This piece joins a robot's forearm to the output of its roll reducer and runs in a support bearing. Distances are forward from the reducer's output face, on the roll axis.

- Reducer output: 80 mm across, eight M5 threads on a 64 mm circle, the first at 22.5°. It stands 2 mm proud of the reducer's fixed case, which is 90 mm across there.
- Bearing: 90 × 115 × 13 mm, from 30 to 43 mm; its inner ring turns and is fitted from behind.
- Housing: bore 111 mm behind the bearing, front face at 43 mm.
- Forearm: face at 55 mm, with a centring bore 86 mm across and 4 mm deep. Eight M6 screws come from its side at radius 56 mm, 11° either side of each 45° diagonal. A 6 mm dowel sits at the same radius, at 0°.
- A cable guard tube, 26.06 mm across, is pressed in on the axis.
- Loads: 750 Nm bending, 98 Nm torque.
- 800 a year.

Everything here must run true to one axis, so I turn it from C45 bar. Steel also keeps its fit under a pressed bearing ring.

The shape is a cup. An 8 mm web bolts to the reducer, and a 1.5 mm deep recess centres it on the 80 mm output. The 76 mm inside leaves room for the M5 heads and a driver from the front. The barrel behind the bearing is 89 mm across with a 6.5 mm wall. There 750 Nm gives about 750,000 / 32,500 = 23 MPa.

The barrel is 1 mm under the journal, so the bearing slides on freely and is pressed only over its last stretch, against a 97 mm shoulder. The 126 mm flange is 11 mm thick for the M6 threads and clears the housing by 1 mm. A spigot of 85.94 mm centres the forearm, and the dowel sets its angle.

CAD program (CadQuery, mm):

```python
"""Roll hub."""

import math
import cadquery as cq


def polar(radius, angle):
    return radius * math.cos(math.radians(angle)), radius * math.sin(math.radians(angle))


def both(size):
    return -size, size


CLEAR = {3: 3.4, 4: 4.5, 5: 5.5, 6: 6.6, 8: 9, 10: 11, 16: 18}
SLIP = 0.06  # play of a pilot, taken off the shaft
RING_FIT = 0.02  # a ball bearing's turning ring is this tight, its standing ring this loose
REDUCER_OUTPUT, REDUCER_FLANGE_TO = 80, 12
REDUCER_OUTPUT_CIRCLE = 64
ELBOW_FRONT = 183
ROLL_BEARING = (90, 115, 13)  # 6818; with the reducer's own bearing behind it, it carries the forearm
ROLL_RECESS_DEPTH = 55
ROLL_OUTPUT_X = ELBOW_FRONT - ROLL_RECESS_DEPTH + REDUCER_FLANGE_TO
FLANGE_X = 195
FOREARM_SPOTS = [polar(56, a + b) for a in (45, 135, 225, 315) for b in both(11)]
FOREARM_PILOT_D, FOREARM_PILOT_DEPTH = 86, 4
FOREARM_DOWEL_SPOT = (56, 0)
HUB_D, HUB_WEB, HUB_FLANGE_T = 126, 8, 11
HUB_FACE = FLANGE_X - ROLL_OUTPUT_X
GUARD_D = 26


def broken(*corners):
    """A profile in which a third number at a corner is its chamfer."""
    profile = []
    for before, (d, z, *size), after in zip(corners[-1:] + corners[:-1], corners, corners[1:] + corners[:1]):
        for other in (before, after) if size else ():
            share = size[0] / math.hypot((other[0] - d) / 2, other[1] - z)
            profile.append((d + (other[0] - d) * share, z + (other[1] - z) * share))
        profile += [(d, z)] * (not size)
    return profile


HUB_SHOULDER, HUB_JOURNAL = ELBOW_FRONT - ROLL_OUTPUT_X, ROLL_BEARING[0] + RING_FIT
HUB_SPIGOT = FOREARM_PILOT_D - SLIP, HUB_FACE + FOREARM_PILOT_DEPTH - 0.5
HUB_PROFILE = broken(
    (GUARD_D, 0),
    (REDUCER_OUTPUT, 0),
    (REDUCER_OUTPUT, -1.5, 0.3),
    (HUB_JOURNAL - 1, -1.5, 1),
    (HUB_JOURNAL - 1, HUB_SHOULDER - ROLL_BEARING[2] - 2),
    (HUB_JOURNAL, HUB_SHOULDER - ROLL_BEARING[2]),
    (HUB_JOURNAL, HUB_SHOULDER),
    (97, HUB_SHOULDER),
    (97, HUB_FACE - HUB_FLANGE_T),
    (HUB_D, HUB_FACE - HUB_FLANGE_T, 0.5),
    (HUB_D, HUB_FACE, 0.5),
    (HUB_SPIGOT[0], HUB_FACE),
    (*HUB_SPIGOT, 0.5),
    (76, HUB_SPIGOT[1], 0.5),
    (76, HUB_WEB),
    (GUARD_D, HUB_WEB, 0.5),
)

hub = (
    cq.Workplane("XZ")
    .polyline([(d / 2, z) for d, z in HUB_PROFILE])
    .close()
    .revolve(360, (0, 0, 0), (0, 1, 0))
)

# Reducer screws
hub = (
    hub.copyWorkplane(cq.Workplane("XY", origin=(0, 0, HUB_WEB)))
    .polarArray(REDUCER_OUTPUT_CIRCLE / 2, 22.5, 360, 8)
    .hole(CLEAR[5], HUB_WEB)
)

# Forearm screw threads and dowel
hub = (
    hub.copyWorkplane(cq.Workplane("XY", origin=(0, 0, HUB_FACE)))
    .pushPoints(FOREARM_SPOTS + [FOREARM_DOWEL_SPOT])
    .hole(6, HUB_FLANGE_T)
)

result = hub
```
